In a panel frame of 40 mm slotted aluminium profile, each diagonal brace has mitred ends that butt against a post and a floor rail at 45°. Nothing yet keeps those ends from sliding or pulling away, and that is this part's job. It lies on the flush side faces of both profiles. With the M6 thread in the post as origin, the one in the brace is 69.5 mm out and 49.5 mm down; the rail end has the same spacing. A robot's push on the panel puts about 120 N along the brace, either way. The frame stands indoors, and 4,800 of these are needed a year.

Two threaded holes in one plane, √(69.5² + 49.5²) = 85.3 mm apart, ask for no more than a flat link. It is laser cut from 4 mm aluminium 6061-T6 sheet and tumbled to take off the burrs. There are no bends and no left or right version, so one piece fits both ends of every brace.

The link is 113 mm long and 28 mm wide, with two 6.6 mm holes. About 14 mm of metal lies round each hole's centre, enough to seat an M6 head.

Beside a hole, (28 − 6.6) × 4 = 86 mm² carry the load, so 120 N gives 1.4 MPa. The brace's line passes 20 × sin 45° = 14.1 mm from the thread in the post, so the link is also bent in its plane: 120 × 14.1 = 1,700 N mm on a section modulus of 516 mm³ adds 3.3 MPa. The sum, 4.7 MPa, is still tiny for 6061-T6, which yields at about 240 MPa. Strength doesn't decide the thickness; a stiff strip that lies flat under the screws does. The mitred end takes only the part of a push that is square to its face, 120 × cos 45° = 85 N. Another 85 N runs along the face, and the link has to hold it. It passes 49.5 mm from the thread in the brace, so there it turns and bends the link with 85 × 49.5 = 4,200 N mm; that is 8.2 MPa, more than in a pull but still tiny. With one screw in each profile, the link holds by being clamped tight: at 5 kN and a friction of 0.2 a screw holds 1,000 N against sliding and, at a radius of about 5 mm, 5 N m against the 4.2 N m that would turn the link. That leaves little in hand, so neither screw may be less tight. The corners are rounded by 10 mm.

The model, in FreeCAD:

```python
"""Gusset."""

import math
import FreeCAD as App
import Part
from FreeCAD import Vector

BAR = 40


class GUSSET:
    thick = 4
    reach = 70


def polar(r, angle, z=0):
    return (r * math.cos(math.radians(angle)), r * math.sin(math.radians(angle)), z)


def rod(d, a, b):
    way = Vector(b) - Vector(a)
    return Part.makeCylinder(d / 2, way.Length, Vector(a), way)


def drill(shape, spots, d, z0, z1):
    """Holes along z in the part that is being built."""
    return shape.cut([rod(d, (x, y, z0), (x, y, z1)) for x, y in spots])


GUSSET_SPAN = math.dist((-BAR / 2, 0), polar(GUSSET.reach, 45)[:2])
GUSSET_HOLES = [([(0, 0), (GUSSET_SPAN, 0)], 6.6)]
width = round(GUSSET_SPAN) + 28
length = 28
thick = GUSSET.thick
holes = GUSSET_HOLES
corner = 10
centre = (GUSSET_SPAN / 2, 0)

part = Part.makeBox(width, length, thick, Vector(centre[0] - width / 2, centre[1] - length / 2, 0))
part = part.makeFillet(corner, [e for e in part.Edges if e.BoundBox.ZLength > thick / 2])
for places, d in holes:
    part = drill(part, places, d, 0, thick)

result = part
Part.show(result)
```
